The front pinion bearing of an axle gets its oil from a chamber behind it. A ring between the two should keep oil that has reached the bearing from running straight back.

Measured from the back face of the bearing's cup toward the chamber:
- The cup is 72 mm across, in a bore of the same size. A shoulder 1 mm behind it, open to 64 mm across, backs up whatever lies between.
- Out to a radius of 27 mm, 1.5 mm behind the cup's back must stay free for the bearing's cage.
- A tube 44.2 mm across turns through the middle at up to 5,000 rpm.
- The cup's raceway is 57 mm across at this end.

Up to 30 kN of bearing thrust passes through to the shoulder. Oil reaches 120 °C. Yearly need: 60,000.

The cup clamps the ring against its shoulder, so it needs no fastening of its own. I stamp it from 1 mm DC01 sheet, which just fills the gap. The rim is 71.5 mm across and bears on the shoulder from a radius of 32 mm outwards, about 800 mm². At 30 kN that is 37 MPa, which soft steel bears.

A flat ring would lie in the room kept for the cage. The middle is therefore dished 3 mm toward the chamber, inside the shoulder's 64 mm opening, with rounded bends that press easily.

The hole is 48 mm. It clears the turning tube by 1.9 mm all round and stands 4.5 mm higher than the raceway's edge at the bottom, so oil has to climb that far to run back. Oil can still leave through the bearing, so this slows the loss and doesn't make a sealed pool.

The part in CadQuery (millimetres):

```python
"""Oil ring. Z = 0 is the rim's face on the shoulder. Z rises toward the bearing, and the back of its cup lies at Z = 1."""

import math

import cadquery as cq

TIGHT = 0.015
TAIL_BEARING = (35, 72, 28, 28, 22)  # 33207
SHEET = 1

TAIL_CUP_R = TAIL_BEARING[1] / 2 - 2 * TIGHT

OIL_DISH, OIL_BORE = 3, 24  # dished clear of the bearing's cage
OIL_RIM = TAIL_CUP_R - 0.2

# The sheet rises at 45 degrees from radius 27 to 30, with underside bends of 2.5 and 1.5
LEAN = math.sqrt(0.5)
INNER = 2.5 * math.tan(math.radians(22.5))  # from a bend's corner to its ends
OUTER = 1.5 * math.tan(math.radians(22.5))
foot = (27 + INNER * LEAN, -OIL_DISH + INNER * LEAN)
head = (30 - OUTER * LEAN, -OUTER * LEAN)
rise = SHEET * LEAN

result = (
    cq.Workplane("XZ")
    # underside
    .moveTo(OIL_BORE, -OIL_DISH)
    .lineTo(27 - INNER, -OIL_DISH)
    .tangentArcPoint(foot, relative=False)
    .lineTo(*head)
    .tangentArcPoint((30 + OUTER, 0), relative=False)
    .lineTo(OIL_RIM, 0)
    # top
    .lineTo(OIL_RIM, SHEET)
    .lineTo(30 + OUTER, SHEET)
    .tangentArcPoint((head[0] - rise, head[1] + rise), relative=False)
    .lineTo(foot[0] - rise, foot[1] + rise)
    .tangentArcPoint((27 - INNER, SHEET - OIL_DISH), relative=False)
    .lineTo(OIL_BORE, SHEET - OIL_DISH)
    .close()
    .revolve(360, (0, 0), (0, 1))
)
```
